Four of these carry a 25 kg spraying drone on two skids. Distances are along the leg's axis, from the underside of the frame plate; the leg leans out 20° from upright.

- Top: a clamp with an 18.1 mm bore, from 11 to 38 mm.
- Bottom: the skid tube's axis is at 439.5 mm. A split clamp for 18 mm tube grips the leg from 401.5 to 423.8 mm. Two 5 mm pegs in it, one from each side at 411.5 mm, must keep the leg from pulling out.
- Between: clamps for 18 mm tube hold the tank at 149 mm and, on the front pair, a cross member at 319 mm.
- Touchdown at 1.5 m/s on hard ground with a full tank: 28 J, shared by four legs, without a lasting bend.
- Low mass, since every gram is flown.
- Mud, fertiliser and stones.
- 8,000 a year.

Each leg has to take 7 J as a spring. A tube of 18 × 1.5 mm has I = 2,668 mm⁴ and a section modulus of 296 mm³. In 7075-T6 it yields at 503 × 296 = 149 N m. Bent over the 401 mm below its clamp it then stores M²L/6EI = 7.8 J, just enough for a leg that is free to spread. Energy goes with the square of the yield strength, so 6061 would hold about 2.4 J and stay bent.

The front pair is not free. A cross member that holds firm props it at 319 mm, which leaves a lever of 120 mm to the skid. A front leg then reaches 149 N m at 1,240 N across its foot, after 10 mm, with 6.4 J in it, while a rear leg has taken 0.5 J. On a flat landing the four hold 2 × (6.4 + 0.5) = 14 J of the 28, and the front legs stay bent. A thicker wall doesn't cure that: even solid 18 mm bars, with 1.93 times the I, would hold only 27 J. So the cross member's designer is asked to leave it off, with both its clamps; the rear pair does without one too. Nothing else hangs on it, and its tube alone weighs 54 g.

Without it, a firm hold at the tank still leaves each leg 7.2 J. The margin is thin, so it needs a drop test.

The rest is sawing. At 412 mm the leg ends at 423 mm, inside the lower clamp and clear of its stop. One 5.2 mm hole goes through both walls, 11.5 mm from the lower end, for the pegs. It is near the foot, where the bending is small. Anodising guards 7075, which corrodes more readily than softer alloys.

The model, in OpenSCAD:

```openscad
// Leg. Legs and skids are 7075, for the spring they need at touchdown.
// Own z runs down the leg from its upper end, which lies 11 mm along the axis from the plate's underside.

$fn = 96;
eps = 0.01;

PLATE_T = 3;
PLATE_TOP = 429;
PLATE_Z = PLATE_TOP - PLATE_T;
SKID_Z = 13;
GEAR_D = 18;
GEAR_WALL = 1.5;
SPLAY = 20;
LEG_START = 16;
LEG_SOCKET_TOP = 11;
LEG_PEG = [5, 28, 2.5];  // diameter, height over the skid and length; it stands in a cross hole of the leg

LEG_AXIS_L = (PLATE_Z - SKID_Z) / cos(SPLAY);
LEG_L = floor(LEG_AXIS_L - LEG_START - LEG_SOCKET_TOP);
LEG_HOLE = [LEG_PEG[0] + 0.2, LEG_AXIS_L - LEG_SOCKET_TOP - LEG_PEG[1]];  // diameter, z

module tube(d, wall, length) {
    difference() {
        cylinder(d = d, h = length);
        translate([0, 0, -eps])
            cylinder(d = d - 2 * wall, h = length + 2 * eps);
    }
}

module leg() {
    difference() {
        tube(GEAR_D, GEAR_WALL, LEG_L);
        translate([0, 0, LEG_HOLE[1]])
            rotate([0, 90, 0])
                cylinder(d = LEG_HOLE[0], h = 2 * GEAR_D, center = true);
    }
}

leg();
```
